Please design the chamber that holds the docking tower's dust bag and closes the tower's top. Datum: turbine axis, x rearward, y toward the dirt pipe, z from the support posts' tops.

- Posts: (−44, −53), (31, −55), (34, 65), (−5, 65).
- Tower shell: ends at z 169, 166 × 242 outside, centred on (−3, 31), wall 2.8.
- Turbine: its rubber ring, 66.4 mm open, reaches z 12.6. Its housing hangs from you at z 0, radius 58, at 50°, 130° and 270°.
- Turbine filter: foam disc, 80 × 4, with a grille 2 thick.
- Dirt spout: 35 mm, along y at x −11, z 112, ending at y 92.6.
- Bag: 99 × 137 × 133, on a card 66 wide and 2 thick that reaches 36 below the spout's axis.
- Bag switch: glued on from below at (9, 88.3), with a 1.8 mm plunger that the card presses.
- Lid: seals at z 161.5. Its hinge screws on at (54.5, 31 ± 5.5), and four stop tails swing below, in pairs 10 to 20 either side of y 31.

Inside is 20 kPa below atmosphere; a mains motor runs underneath. 50,000 a year.

Suction sets the wall. Taken as a clamped plate 147 mm square, a 2.8 mm wall sees 0.31 × 0.02 × 147² / 2.8² = 17 MPa, under half of what ABS stands. The grade is flame-retardant because of the motor below. It's injection moulded as an open tub, so the core leaves upward, and one slide forms the inlet.

The flange lies on the tower shell, and a skirt under it fits inside with 0.15 mm to spare. Seven bosses under the floor reach down to z 0, four for the posts and three for the turbine.

The floor is open over 58 mm, crossed by spokes that carry the filter, and a raised rim keeps the filter centred. A 1 mm ring below sits inside the turbine's rubber ring, which the floor squeezes by 0.6 mm.

The card's slot narrows from 67.6 × 3.6 mm at the top to about 66.3 × 2.3 at the shelf, so the card drops in easily and ends up centred on the spout. Three ribs, 40 mm high, keep the bag off the walls. Two slots in the flange take the lid's tails.

The model, in build123d:

```python
"""Bag chamber. Tub for the bag.
The brief's datum lies at (238, -31, 150) here; the axes point the same ways."""

import math
from build123d import *

DRAFT = 0.6
LARGE, SMALL = (2.9, 2.3, 3.2, 6.0), (2.2, 1.75, 2.5, 5.0)  # thread-forming screws: thread, pilot, clearance hole, boss
SIDES = (-1, 1)  # left, right


def toward(start, length, angle):
    return start[0] + length * math.cos(math.radians(angle)), start[1] + length * math.sin(math.radians(angle))


def both(points):
    return [(x, s * y) for x, y in points for s in SIDES]


TOWER_X, TOWER_HALF, TOWER_CORNER, TOWER_BULGE, TOWER_TOP = 235, (83, 121), 52, 223, 322
TOWER_DRAFT = 0.55
TOWER_WALL = 2.8
TOWER_SEAM = 150
SLEEVE_TOP = 319
GROOVE_Z = 311.5
RISER_AT = (227, 86)
INLET_Z = 262
INLET_D = 35
TUB, TUB_CORNER, TUB_Z, SHELF_Y, SHELF_Z, COLLAR_Y = (170, 284, -95, 64), 25, 162, 53, 226, 56.3
BAG_SWITCH = (RISER_AT[0] + 20, COLLAR_Y + 1)
TOWER_POSTS = [(194, -84), (269, -86), (272, 34), (233, 34)]
TURBINE_AT = (238, -31)
TURBINE_SCREWS = [toward(TURBINE_AT, 58, a) for a in (50, 130, 270)]
HINGE_SCREWS = both([(292.5, 5.5)])
HINGE_RIBS = ((10.4, 13.4), (16.9, 19.9))
HINGE_SLOT = (288.5, 312)
SIDEWAYS = Plane.XZ


def disc(d, *points):
    with BuildSketch() as sketch:
        with Locations(*(points or [(0, 0)])):
            Circle(d / 2)
    return sketch.sketch


def ring(outer, inner, *points):
    return disc(outer, *points) - disc(inner, *points)


def oblong(x0, x1, y0, y1, r=0):
    with BuildSketch() as sketch:
        with Locations(((x0 + x1) / 2, (y0 + y1) / 2)):
            RectangleRounded(abs(x1 - x0), abs(y1 - y0), r) if r else Rectangle(abs(x1 - x0), abs(y1 - y0))
    return sketch.sketch


def patch(width, height, *points, r=0):
    return Sketch([f for x, y in points for f in oblong(x - width / 2, x + width / 2, y - height / 2, y + height / 2, r).faces()])


def wider(box, by):
    return box[0] - by, box[1] + by, box[2] - by, box[3] + by


def rounded(outline, r, where=lambda v: True):
    with BuildSketch() as sketch:
        add(outline)
        fillet(sketch.vertices().filter_by(where), r)
    return sketch.sketch


def together(*sketches):
    return sketches[0] + list(sketches[1:]) if len(sketches) > 1 else sketches[0]


def on_side(outline, side):
    """An outline of the right side, for either side."""
    return outline if side > 0 else Sketch([-f.mirror(Plane.XZ) if f.mirror(Plane.XZ).normal_at().Z < 0 else f.mirror(Plane.XZ) for f in outline.faces()])


def paired(outline):
    return outline + on_side(outline, -1)


def prism(outline, start, end, on=Plane.XY, draft=DRAFT):
    """The outline at start, extruded to end and narrowing by the draft."""
    way, solids = on.z_dir * (end - start), []
    for face in outline.faces():
        solid = Solid.extrude(on.offset(start) * face, way)
        if draft:
            walls = [f for f in solid.faces() if abs(f.normal_at().dot(on.z_dir)) < 1e-6]
            solid = solid.draft(walls, Plane(on.offset(start).origin, z_dir=way), draft)
        solids.append(solid)
    return Part(solids)


def straight(outline, start, end, on=Plane.XY):
    return prism(outline, start, end, on, 0)


def pad(outline, start, end, on=Plane.XY, draft=DRAFT):
    add(prism(outline, start, end, on, draft))


def pilots(points, screw, mouth, end, on=Plane.XY):
    """Drafted pilot holes, which have their size half way along the screw's grip."""
    return prism(disc(screw[1] + 0.08, *points), mouth, end, on)


def tower_lean(z):
    return (TOWER_TOP - z) * math.tan(math.radians(TOWER_DRAFT))


def tower(z, inset=0, narrow=0):
    """The tower's plan at a height: flat front and back, bulged sides."""
    by = tower_lean(z) + inset
    reach = TOWER_BULGE - TOWER_HALF[1] + narrow
    plan = oblong(TOWER_X - TOWER_HALF[0] + by, TOWER_X + TOWER_HALF[0] - by, -200, 200) & disc(2 * (TOWER_BULGE - by), (TOWER_X, reach)) & disc(2 * (TOWER_BULGE - by), (TOWER_X, -reach))
    return rounded(plan, TOWER_CORNER - by)


def tower_body(top, bottom, inset=0):
    return prism(tower(top, inset), top, bottom, draft=TOWER_DRAFT)


def tub_outline(by=0):
    return oblong(*wider(TUB, by), TUB_CORNER + by)


def tub_body(inset, floor):
    shelf = straight(oblong(100, 400, SHELF_Y - inset, 200), 100, SHELF_Z - TOWER_WALL + inset)
    lean = Pos(0, SHELF_Y - inset, SHELF_Z) * Rot(-DRAFT, 0, 0) * Pos(0, inset - SHELF_Y, -SHELF_Z)
    return prism(tub_outline(-inset), GROOVE_Z, floor, draft=TOWER_DRAFT) - lean * shelf


x, floor = RISER_AT[0], TUB_Z + TOWER_WALL
with BuildPart() as part:
    pad(tower(TOWER_TOP), SLEEVE_TOP, TOWER_TOP)
    chamfer(part.edges().group_by(Axis.Z)[-1], 1.6)
    add([tower_body(SLEEVE_TOP, GROOVE_Z - TOWER_WALL, TOWER_WALL + 0.15), tub_body(0, TUB_Z)])
    add([prism(tower(TOWER_TOP, 4.6), TOWER_TOP, GROOVE_Z, draft=3), tub_body(TOWER_WALL, floor)], mode=Mode.SUBTRACT)
    add([prism(patch(9, 10, (x - 32, COLLAR_Y + 0.6), (x + 32, COLLAR_Y + 0.6)), SHELF_Z - 1, INLET_Z + 24),  # rails for the bag's collar
         prism(ring(84, 80.2, TURBINE_AT), floor - 1, floor + 6.6), prism(ring(66, 62, TURBINE_AT), TUB_Z + 1, TUB_Z - 1), prism(disc(SMALL[3], TURBINE_AT), floor - 1, floor + 4),
         prism(disc(6.4, *TOWER_POSTS, *TURBINE_SCREWS), TUB_Z + 1, TOWER_SEAM),
         prism(patch(2.2, 4.6, (x, TUB[2] + 4.5)) + patch(4.6, 2.2, (TUB[0] + 4.5, -17), (TUB[1] - 4.5, -17)), floor - 1, floor + 40)])
    spokes = together(*(Pos(*TURBINE_AT) * Rot(0, 0, a) * patch(70, 2.4, (0, 0)) for a in (0, 60, 120)))
    add([prism(patch(67.6, 3.6, (x, COLLAR_Y + 1)), INLET_Z + 25, SHELF_Z), straight(disc(INLET_D, (x, INLET_Z)), -TUB[3] - 1, -TUB[3] + 4, SIDEWAYS),
         straight(ring(58, 10, TURBINE_AT) - spokes, TUB_Z - 1, floor + 1), pilots(TOWER_POSTS + TURBINE_SCREWS, LARGE, TOWER_SEAM, TUB_Z), pilots([TURBINE_AT], SMALL, floor + 4, floor - 1.4),
         straight(disc(SMALL[2], *HINGE_SCREWS) + paired(oblong(*HINGE_SLOT, HINGE_RIBS[0][0] - 0.5, HINGE_RIBS[1][1] + 0.5)), GROOVE_Z - 3, GROOVE_Z + 1), straight(disc(3, BAG_SWITCH), SHELF_Z - 3, SHELF_Z + 1)], mode=Mode.SUBTRACT)

result = part.part
```
